We need a ring that serves in three places on the 12 mm journal of a ball screw. From the screw's shoulder rearward the stack is: ring, 7001 bearing, ring, 7001 bearing, ring, M12 x 1 locknut. The shoulder is 16 mm across, and the ball track runs out through it, which takes about 14 mm² of its face.

The bearings are a back-to-back pair, 8 mm wide, with 30° contact and 20 mm between opposite balls. Their inner rings are 17.1 mm outside, their outer rings 17.7 mm inside. A belt pulls on the screw's overhanging end, so the load centres must lie at least 24 mm apart.

An outer spacer stands round the middle ring, and the two must match in length within 0.002 mm, or the pair loses its preload. The first ring turns inside the bearing cover's 17.5 mm bore and seals it by a narrow gap. The screw's thread starts 1.5 mm behind the rear bearing.

Peak thrust is 2,080 N; a crash may put about 5 kN through the stack. It turns at 3,000 rpm. We use 3,000 rings a year.

One ring for all three places means one drawing and one batch. I turn it from C45 bar, which expands like the bearings and screw, and grind both faces on one chuck together with the outer spacer. That gives the matched length without measuring and pairing, as long as each chuck load is kept together: rings and spacers from different loads may differ by more than 0.002 mm.

The length is 5 mm. It puts the load centres 8 + 5 + 20 x tan 30° = 24.5 mm apart, and at the rear it bridges the start of the thread, so the locknut sits on full thread.

The outside is 17 mm. It backs almost the whole inner ring, stays off the outer ring, and leaves a gap of 0.25 mm all round in the cover's bore. The bore is 12.03 mm, so the ring slides onto the journal yet stays centred in that gap.

With 0.3 mm chamfers, each face keeps about 86 mm². The screw's shoulder bears on less of the first ring: 76 mm² within its 16 mm, less 14 mm² for the ball track, leaves 62 mm². There the crash load adds 5,000 / 62 = 81 MPa to the locknut's clamping, which is low for this steel.

CAD program (build123d, mm):

```python
"""Collar."""

from build123d import *

SLIP = 0.03
RING_EDGE = 0.3
FIXED = (12, 28, 8)
COLLAR_D, COLLAR_L = 17, 5  # a module's three collars and its outer spacer are ground together, to one length within 0.002
bore_d = FIXED[0] + SLIP
outer_d = COLLAR_D
length = COLLAR_L
edge = RING_EDGE

with BuildPart() as part:
    with BuildSketch():
        Circle(outer_d / 2)
        Circle(bore_d / 2, mode=Mode.SUBTRACT)
    extrude(amount=length)
    if edge:
        chamfer(part.edges().filter_by(GeomType.CIRCLE), edge)

result = part.part
```
